Squeezed by hand against an upper lever, this lower lever of a network jack pushes a wire holder home, then closes round a cable of up to 8 mm and takes a 50 N pull on it through a 2.5 mm cable tie. From its hinge line, 8.4 mm below the cable axis, it pushes forward with 100 N on two shoulders 6.3 mm behind and 4.6 mm nearer the axis, 5.7 to 6.9 mm either side of centre; the holder is 13.8 x 17 mm and solid within 2.4 mm of the axis. It hinges in 2.6 mm sockets, 1.0 mm deep, in faces 13.9 mm apart, entered by grooves 0.6 mm deep. Two legs of the upper lever, 10.8 mm apart, come down with their front faces 15.35 mm behind the hinge; their eyes, 1.4 mm wide, 1.7 mm high and 6.9 mm off centre, have their lower edges 4.9 mm below the axis. The upper lever's two stop ribs, 4.8 to 5.8 mm off centre, end 1.2 mm below the axis from 10 to 11 mm behind the hinge, then slope up and end on the axis from 12.2 to 13.3 mm behind it. Yearly need: 1,000,000, V-0.

The lever is a channel moulded in PC V0 and drawn from its back. The mould's core rises under the catch noses and the cable saddle, so no slide is needed.

Pins of 2.4 mm reach 0.9 mm into the sockets. Their ends are bevelled on the unloaded side, so the cheeks spread 0.3 mm and let them down the grooves. Two ribs, 1.2 mm thick, push on the shoulders and stop 2.6 mm from the axis, clear of the holder's solid middle.

Noses 1.05 mm wide stand 0.8 mm into the upper lever's eyes. Their sloped sides push the legs back as the levers close. Ribs with stepped feet meet the upper lever at the seam and stop it from rocking.

A half collar of 9 mm bore is flatted to 10.6 mm to pass between the legs. Behind it, a trough has a 2.8 mm seat for the tie and a lip 0.6 mm high, so the pull reaches the lever.

The part in CadQuery (millimetres):

```python
"""Lower wing, drawn upside down: Y runs rearward from the hinge line, Z from the cable axis toward the wing's back."""

from math import radians, tan
import cadquery as cq

DRAFT, WALL, PLAY, CORNER = 0.5, 1.05, 0.1, 0.4
SLOPE = tan(radians(DRAFT))
REAR_W = 13.9
PIVOT_Y, PIVOT_Z, PIVOT_D, PIVOT_GRIP = 15.6, 8.4, 2.6, 0.9
MANAGER_Y = 19.0
SADDLE_Z = 3.4
CAM_X = 5.7
CAM_Y = 2.9
CAM_FOOT = 2.4
WING_W, WING_H, SEAM, SIDE_T, BACK_T, BACK_START, BACK_END = 16.8, 10.5, 0.15, 1.3, 1.2, 3.7, 12.3
ROOF = WING_H - BACK_T
CHEEK = (-1.5, PIVOT_Z)
HEEL_Y = 14.3
LEG_Y = 15.3
LEG_LEAN = 0.05
LEG_END = -6.1
LOWER_EDGE = [CHEEK, (-1.4, 7.4), (1.9, 3.6), (2.0, SEAM), (13.4, SEAM), (HEEL_Y, 1.5)]
LOWER_BACK = [(14.2, 9.2), (12.9, WING_H), (0.7, WING_H), (-1.4, 9.4)]
LOWER_ROOM = [(12.4, ROOF), (13.1, 8.7), (13.3, LEG_END)]
GRIP_L, GRIP_W, GRIP_H, GRIP_Y, GRIP_PITCH = 4.8, 0.6, 0.2, 8.1, (6.8, 1.9)  # alike on the upper wing
PRESS_X, PRESS_Y, PRESS_FOOT = CAM_X + 1.5 * PLAY, MANAGER_Y + CAM_Y - PIVOT_Y - PLAY / 2, CAM_FOOT + 2 * PLAY
RIB_T, STOP_X, STOP_Y, STOP_STEP = 1.2, 4.7, 10.0, 1.2
UPPER_STOP = [(STOP_Y, -STOP_STEP), (11.0, -STOP_STEP), (12.2, 0), (13.3, 0), (14.5, 3.6), (12.1, ROOF)]
LOWER_STOP = [(y, -z) for y, z in UPPER_STOP[:4]] + [(13.4, SEAM), (13.4, ROOF)]
CABLE_D, COLLAR_W, COLLAR_END = 9.0, 10.6, 17.0
TIE_W, TIE_LIP = 2.8, 0.6  # seat for the installer's 2.5 mm cable tie
TIE_END = COLLAR_END + TIE_W + WALL
NOSE_X = 6.9
NOSE_FOOT = 2.2
NOSE_Z = 4.8
NOSE_GRIP = 0.8


def facing(y, way):
    """A workplane across the jack at y that looks rearward (1) or forward (-1)."""
    return cq.Workplane(cq.Plane(origin=(0, y, 0), xDir=(-way, 0, 0), normal=(0, way, 0)))


def prism(outline, x0, x1):
    """A side outline (y, z) drawn from x0 to x1."""
    return cq.Workplane("YZ", origin=(x0, 0, 0)).polyline(outline).close().extrude(x1 - x0)


def pair(shape):
    """A feature and its mirror image."""
    return shape.mirror("YZ", union=True)


def tapered(outline, width):
    """A side outline drawn to both sides, with draft: it has its width at the seam."""
    h = 2 * WING_H
    low, high = width / 2 + h * SLOPE, width / 2 - h * SLOPE
    return (
        facing(-COLLAR_END, 1)
        .polyline([(-low, -h), (low, -h), (high, h), (-high, h)])
        .close()
        .extrude(2 * COLLAR_END)
        .intersect(prism(outline, -width, width))
    )


def press_rib():
    """Its front slides down a shoulder of the wire manager: 200 N on the wires takes a pinch of 57 N at the wings' rear edges, with friction."""
    return (
        cq.Workplane("XY", origin=(PRESS_X, PRESS_Y, ROOF))
        .rect((WING_W - SIDE_T) / 2 - PRESS_X, RIB_T, centered=False)
        .extrude(PRESS_FOOT - ROOF, taper=DRAFT)
    )


def seam_rib(foot):
    """Stops on the other wing's rib; the step in their feet keeps the shut wings from rocking."""
    return (
        cq.Workplane("XY", origin=(STOP_X, STOP_Y, ROOF))
        .rect(RIB_T, COLLAR_END, centered=False)
        .extrude(LEG_END - ROOF, taper=DRAFT)
        .intersect(prism([(STOP_Y, ROOF), *foot], 0, WING_W))
    )


def wing(edge, back, room, stop):
    """What both wings have: a channel with grip ribs, pivot pins, press ribs and seam ribs."""
    inside, pin_end = WING_W - 2 * SIDE_T, REAR_W / 2 - PIVOT_GRIP

    mouth = [(-BACK_START, LEG_END), (-BACK_START, WING_H), (BACK_START + 0.3, WING_H), (BACK_START, WING_H - 0.3), (BACK_START, LEG_END)]
    hollow = (
        tapered([(0, LEG_END), (0, ROOF), *room], inside)
        .edges()
        .filter(lambda e: e.Center().y > PLAY and e.Center().z > LEG_END + PLAY and abs(e.Center().x) > WALL)
        .fillet(CORNER)
        .union(tapered(mouth, inside))
    )

    # lead-in, on the side that takes no load
    lead_in = (
        cq.Workplane("XY", origin=(pin_end, -PIVOT_D / 4, 0))
        .polyline([(-0.8, 1), (0.8, -1), (-0.8, -1)])
        .close()
        .extrude(WING_H)
    )
    pin = (
        cq.Workplane("YZ", origin=(pin_end, 0, PIVOT_Z))
        .circle(PIVOT_D / 2 - PLAY)
        .extrude(PIVOT_GRIP + WALL / 2)
        .cut(lead_in)
    )

    grips = (
        cq.Workplane("XY", origin=(0, GRIP_Y, WING_H - GRIP_H))
        .rarray(*GRIP_PITCH, 2, 4)
        .slot2D(GRIP_L, GRIP_W)
        .extrude(2 * GRIP_H)
        .faces(">Z")
        .edges()
        .fillet(GRIP_H)
    )

    def on_rim(e):
        c = e.Center()
        return abs(c.x) > WALL and (c.z > PIVOT_Z or (c.y > edge[-1][0] - PLAY and e.Length() > 2))

    return (
        tapered(edge + back, WING_W)
        .edges("|X")
        .filter(lambda e: e.Center().z > PIVOT_Z + PLAY)
        .fillet(1.0)
        .edges()
        .filter(on_rim)
        .fillet(0.35)
        .cut(hollow)
        .union(pair(pin))
        .union(grips)
        .union(pair(press_rib()))
        .union(pair(seam_rib(stop)))
    )


def collar(start):
    """Half of the flange round the cable, flatted to pass between the legs."""
    length = COLLAR_END - start
    flats = facing(start, 1).center(0, SEAM + CABLE_D / 2).rect(COLLAR_W, CABLE_D).extrude(length)
    return facing(start, 1).circle(CABLE_D / 2 + WALL).extrude(length).intersect(flats)


def saddle(start, length, thickness=WALL):
    """A trough for the cable's jacket."""
    upper = facing(start, 1).center(0, SADDLE_Z + CABLE_D / 2).rect(2 * CABLE_D, CABLE_D).extrude(length)
    return (
        facing(start, 1)
        .circle(CABLE_D / 2 + thickness)
        .circle(CABLE_D / 2)
        .extrude(length)
        .intersect(upper)
    )


def cable_bore():
    return facing(TIE_END, -1).circle(CABLE_D / 2).extrude(TIE_END - BACK_END)


root, tip = HEEL_Y - 2 * PLAY, LEG_Y + LEG_LEAN + NOSE_GRIP
nose = [(root, NOSE_FOOT), (tip, NOSE_Z - 0.5), (tip, NOSE_Z), (root, NOSE_Z)]

result = (
    wing(LOWER_EDGE, LOWER_BACK, LOWER_ROOM, LOWER_STOP)
    .union(collar(LOWER_ROOM[-1][0]))
    # strain relief
    .union(saddle(COLLAR_END, TIE_W))
    .union(saddle(COLLAR_END + TIE_W, WALL, WALL + TIE_LIP))
    .cut(cable_bore())
    .union(pair(prism(nose, NOSE_X - WALL / 2, NOSE_X + WALL / 2)))
)
```
